Three sprung contacts in a 250 V female connector must stay free to flex while soft PVC is injected all round them. This piece holds and insulates them. The datum is the centre of the connector's mating face. Blades of 6 x 2 mm enter 6.5 mm left and right, 4 mm up, and on the centreline 4 mm down. Each contact starts 5.5 mm back and is 22.5 mm long. It is 4.5 mm high at its arms, which spread by 0.3 mm each. Its fold, 8.2 mm wide, lies 17.5 to 21 mm back and takes push and pull. The 3.9 mm core runs 3.25 mm to one side of the blade's centre. Two identical covers, 22.4 mm wide and 1.7 mm thick, close the broad faces from 3.6 to 30.9 mm back, each with four 2.6 mm pegs, 4 mm long, that stand 9.2 mm left and right, 24 and 28.2 mm back. From 29 mm back a flange on each cover, 13.6 mm wide, reaches in to the cores' middle, with half-round notches of 3.7 mm at 3.25 mm left and right. The nose outside is 28 x 20 mm. Make 200,000 a year.

It must insulate, resist flame and stand up to hot melt, so I choose PA6-GF30 V0. At 25 x 17 mm it leaves 1.5 mm of nose all round.

The chambers open to the broad faces, two on one side and one on the other, and crimped contacts are simply laid in. Only the round cores leave at the rear, through seats of 3.7 mm that pinch the insulation against melt. The chambers are 5.6 mm high, which clears the spread arms. A step in front of the fold holds the contact on withdrawal, and one behind it holds on insertion.

The entries are 6.5 x 2.4 mm, so a blade arrives in line with the contact's mouth. Pockets even out the walls between the chambers. The mould parts between the two rows, with one slide for the entries. Peg holes of 2.54 mm grip the covers by 0.06 mm.

The part in FreeCAD (millimetres):

```python
"""Contact housing. The crimped contacts are laid in from the broad faces: line and neutral from one, earth from the other."""

import math
import FreeCAD as App
import Part
from FreeCAD import Vector

POLE_PITCH, EARTH_OFF = 13, 8
POLES = [(POLE_PITCH / 2, EARTH_OFF / 2), (-POLE_PITCH / 2, EARTH_OFF / 2), (0, -EARTH_OFF / 2)]
FAN_Z = 31
DRAFT = 0.6
BLADE_X = POLE_PITCH / 4
BOX_Z0 = 12
BOX_Z1 = 15.5
SKIN, FRONT_Z, CONTACT_Z = 2, 5.2, 5.5  # where housing, chambers and contacts begin: reinforced creepage at 250 V is 5
HOUSING_W, HOUSING_H, HOUSING_R, HOUSING_Z, REAR_Z, RIB_T = 25, 17, 1.2, FAN_Z, FAN_Z - 2, 1.6
FOLD_Z, STOP_Z = CONTACT_Z + BOX_Z0 - 0.1, CONTACT_Z + BOX_Z1 + 0.3  # two steps hold a contact's fold against pull and push
CHAMBER_H, ENTRY_W, ENTRY_H, POCKET_Y = 5.6, 6.5, 2.4, 0.5
CHAMBER = [(-0.1, 6.6, FRONT_Z, FOLD_Z), (-2.4, 6.6, FOLD_Z, STOP_Z), (-2.4, 2.9, STOP_Z, REAR_Z)]  # x and z of the rooms for arms, fold and crimp
POCKETS = {1: [(-1.5, 1.5, FRONT_Z, FOLD_Z - RIB_T)],  # x and z, by the broad face that they open to
           -1: [(5, 9.8, FRONT_Z, STOP_Z), (-9.8, -5, FRONT_Z, FOLD_Z - RIB_T), (-9.8, -7.2, FOLD_Z - RIB_T, STOP_Z), (1.2, 5.6, STOP_Z + RIB_T, REAR_Z)]}
COVER_W, COVER_Z0, COVER_Z1, FLANGE_W, PLAY = 22.4, 3.6, HOUSING_Z - 0.1, 13.6, 0.05
COVER_Y = (EARTH_OFF + CHAMBER_H) / 2  # the land that a cover lies on
SEAL_D = 3.7  # housing and cover pinch each core's insulation to this
PEG_D = 2.6
TIGHT = 0.06
PEGS = [(x, z) for x in (-9.2, 9.2) for z in (24, 28.2)]
CHAMBERS = [(x + BLADE_X if x < 0 else x - BLADE_X, y) for x, y in POLES]
COVERS = [0, 180]


def drafted(x0, x1, z0, z1, y0, y1, draft=DRAFT):
    """A block with the given ranges of x and z at y0, which narrows by the draft towards y1."""
    x0, x1 = min(x0, x1), max(x0, x1)
    depth = abs(y1 - y0)
    inset = depth * math.tan(math.radians(draft))
    low, high = (0, inset) if y0 < y1 else (inset, 0)  # insets at the low and the high y
    return Part.makeWedge(
        x0 + low, min(y0, y1), z0 + low, z0 + high, x0 + high,
        x1 - low, max(y0, y1), z1 - low, z1 - high, x1 - high,
    )


def housing_outside():
    """The housing with its covers shut."""
    sides = (-HOUSING_W / 2, HOUSING_W / 2, SKIN, HOUSING_Z)
    block = drafted(*sides, 0, HOUSING_H / 2).fuse(drafted(*sides, 0, -HOUSING_H / 2)).removeSplitter()
    corners = [
        e for e in block.Edges
        if abs(e.tangentAt(e.FirstParameter).z) > 0.999 and abs(e.CenterOfMass.y) > 1
    ]
    return block.makeFillet(HOUSING_R, corners)


def lid(play):
    """A plate, and a flange that reaches down to the cores' middle. With play: its recess in the housing."""
    rear = HOUSING_Z + 1 if play else COVER_Z1
    plate = drafted(-COVER_W / 2 - play, COVER_W / 2 + play, COVER_Z0 - play, rear, HOUSING_H / 2, COVER_Y)
    flange = drafted(-FLANGE_W / 2 - play, FLANGE_W / 2 + play, REAR_Z - play, rear - PLAY, COVER_Y, EARTH_OFF / 2)
    shape = plate.fuse(flange)
    for x, y in CHAMBERS[:2]:
        shape = shape.cut(Part.makeCylinder(SEAL_D / 2 - play, HOUSING_Z - REAR_Z + 3, Vector(x, y, REAR_Z - 1)))
    return shape.removeSplitter()


housing = housing_outside()
for angle in COVERS:
    housing = housing.cut(lid(PLAY).rotated(Vector(0, 0, 0), Vector(0, 0, 1), angle))

for x, y in POLES:  # chambers
    side, way = (1 if x >= 0 else -1), (1 if y > 0 else -1)
    for x0, x1, z0, z1 in CHAMBER:
        housing = housing.cut(
            drafted(x + side * (x0 - BLADE_X), x + side * (x1 - BLADE_X), z0, z1,
                    y - way * CHAMBER_H / 2, y + way * CHAMBER_H / 2, -DRAFT)
        )

for way, pockets in POCKETS.items():  # pockets even out the wall
    for pocket in pockets:
        housing = housing.cut(drafted(*pocket, way * POCKET_Y, way * COVER_Y, -DRAFT))

# seats for the cores
for x, y in CHAMBERS:
    housing = housing.cut(
        Part.makeCylinder(SEAL_D / 2, 2 * (HOUSING_Z - REAR_Z), Vector(x, y, 2 * REAR_Z - HOUSING_Z))
    )
# entries, narrower than the contacts' mouths
for x, y in POLES:
    housing = housing.cut(
        Part.makeBox(ENTRY_W, ENTRY_H, CONTACT_Z - SKIN, Vector(x - ENTRY_W / 2, y - ENTRY_H / 2, SKIN))
    )
# holes for the pegs of both covers
for x, z in PEGS:
    housing = housing.cut(
        Part.makeCylinder((PEG_D - TIGHT) / 2, 2 * COVER_Y, Vector(x, -COVER_Y, z), Vector(0, 1, 0))
    )

result = housing.removeSplitter()
Part.show(result)
```
